A sliding bolt keeps an aircraft's hatch shut, and this case guides it under the hatch's foam roof. The bolt is 8.4 mm wide, 25 long and 4.8 high; from its rear end a nose 6 mm wide reaches out of the case, and the bolt must slide exactly 5 mm forward and be stopped at both ends. Ahead of it lies a spring of 4.6 mm diameter, 15 mm long with the bolt shut, which pushes back with 3.4 N, rising to 6.4 N when the bolt is drawn. A flat lid closes the case 0.2 mm above the bolt and is itself glued to the foam, so the case hangs from the lid. The yearly need is 3,000.

At 3,000 a year a small ABS moulding pays, and ABS glues readily to the lid. The case is an open trough, parted at its top, so bolt and spring drop in from above and the tool needs no slides.

The bolt's room is 30 mm long, 25 for the bolt and 5 for its travel, so its ends are the stops. At the rear a 6.4 mm opening passes the nose but catches the bolt's shoulders by 1 mm each side. At the front the room narrows to 5.1 mm, which guides the spring and stops the bolt.

The room is 8.65 mm wide at the floor and opens upward by half a degree a side. The walls are 1.2 mm thick beside the bolt, but 3 mm beside the spring, where the outside doesn't follow the narrower room. Such lumps next to thin walls sink and cool slowly, so before the tool is cut the front 10 mm of the outside must be narrowed under the flange from 11.2 to 7.5 mm, which leaves 1.2 mm there too. A flange 16.4 × 40 mm, about 2.6 mm beyond each wall, gives the glue its area.

The model, in build123d:

```python
"""Latch case."""

from build123d import *

DRAFT = 1
LATCH_TRAVEL = 5
LATCH_WALL = 1.2
LATCH_FLANGE = 2.8
BOLT, BOLT_REAR = (8.4, 25, 4.8), -7  # width, length, height; y of its rear end when shut, from an origin on its underside
BOLT_NOSE = (6, 6.8, 0.6)
SPRING_D = 4.6
SPRING_FITTED = 15
BOLT_FRONT = BOLT_REAR + BOLT[1]


def latch_flange():
    """The outline that case and lid share."""
    front = BOLT_FRONT + SPRING_FITTED
    with BuildSketch() as flange, Locations((0, (front + BOLT_REAR) / 2)):
        RectangleRounded(BOLT[0] + 2 * (LATCH_WALL + LATCH_FLANGE), front - BOLT_REAR, 0.6)
    return flange.sketch


half, rear, front, top = BOLT[0] / 2 + 0.2, BOLT_REAR, BOLT_FRONT + SPRING_FITTED, BOLT[2] + 0.2
with BuildPart() as case:
    with BuildSketch(Plane((0, (front + rear) / 2, top))):
        RectangleRounded(2 * (half + LATCH_WALL), front - rear + 2 * LATCH_WALL, 0.6)
    extrude(amount=-(top + 0.1 + LATCH_WALL), taper=DRAFT)
    with BuildSketch(Plane.XY.offset(top)):  # flanges for the glue
        add(latch_flange())
    extrude(amount=-LATCH_WALL, taper=DRAFT)
    with BuildSketch(Plane.XY.offset(-0.1)):  # the bolt's room ends at its two stops; the spring's is narrower
        with Locations((0, rear)):
            Rectangle(2 * half - 0.15, BOLT[1] + LATCH_TRAVEL, align=(Align.CENTER, Align.MIN))
            Rectangle(SPRING_D + 0.5, front - rear, align=(Align.CENTER, Align.MIN))
            Rectangle(BOLT_NOSE[0] + 0.4, 6)
    extrude(amount=top + 1, taper=-DRAFT / 2, mode=Mode.SUBTRACT)

result = case.part
```
